A 3 mm sensor lead runs along the outside of a vacuum chamber to a switch at its front, where gloves and wiping cloths would catch it. It needs a cover.

Measure from the wall behind the chamber: y 0 is that wall's front face and y counts negative toward the operator. x 0 is the chamber's flat side, x to the right. z 0 is the lead's height. The lead comes out of the wall at x 7.5. The chamber offers two M3 threads in its side at y -25 and -95, z 0, each 8 mm deep. At y -172 the lead turns down to the switch, and it needs the last 45 mm free to bend.

Stay within 20 mm of the chamber's side. There's corrosive liquid about. 60 a year.

The lead needs a straight, closed channel that stands wiping and corrosive liquid. Square stainless tube is that already, so I saw it from 15 x 15 x 1.5 mm 304 and only drill it. A folded channel would need bending, and liquid could creep in where its open side met the chamber.

A 15 mm tube lying against the chamber has its middle at x 7.5, in line with the lead. The 12 mm inside passes the 3 mm lead easily and leaves room for a grommet in each end. At 120 mm long it starts at the wall and stops 52 mm before the bend.

Each screw needs two holes in line. The wall against the chamber has 3.4 mm for the M3 thread. The outer wall has 6.5 mm, so that head and key pass through and the screw clamps one wall only; through both walls it would squash the tube. The heads end up inside, where cloths can't catch on them.

Left open, the two 6.5 mm holes would let liquid run in on the lead. So I shut each with an EPDM plug for a 6.5 mm hole in a 1.5 mm wall, pressed in once the screws are tight. I choose plugs with a rounded head at most 2 mm high: a cloth slides over it, and the cover reaches no more than 17 mm from the chamber's side, within the 20 mm allowed.

The model, in FreeCAD:

```python
"""Lead duct. Square tube over the door switch's lead; its screws are reached through the outer wall.

Origin: the middle of the tube's end at the wall, so x 0 here is the brief's x 7.5.
"""

import FreeCAD as App
import Part
from FreeCAD import Vector

LEFT = Vector(-1, 0, 0)
RIGHT = Vector(1, 0, 0)
CLEAR = {3: 3.4, 4: 4.5, 5: 5.5, 6: 6.6}
SHEET = 1.5
DUCT = 15
DUCT_R = 2.5
DUCT_L = 120
DUCT_SCREWS_Y = (-25, -95)


def holes(shape, places, way, d, depth):
    return shape.cut([Part.makeCylinder(d / 2, depth, Vector(*at), way) for at in places])


def pad(y, depth, width, height, radius):
    """A rounded rectangle on the plane y, drawn toward the front by depth."""
    box = Part.makeBox(width, depth, height, Vector(-width / 2, y - depth, -height / 2))
    corners = [e for e in box.Edges if abs(e.BoundBox.YLength - depth) < 0.01]
    return box.makeFillet(radius, corners)


part = pad(0, DUCT_L, DUCT, DUCT, DUCT_R)
part = part.cut(pad(0, DUCT_L, DUCT - 2 * SHEET, DUCT - 2 * SHEET, DUCT_R - SHEET))
part = holes(part, [(DUCT / 2, y, 0) for y in DUCT_SCREWS_Y], LEFT, 6.5, SHEET)  # an EPDM plug shuts each, once the screws are tight
part = holes(part, [(-DUCT / 2, y, 0) for y in DUCT_SCREWS_Y], RIGHT, CLEAR[3], SHEET)

result = part
Part.show(result)
```
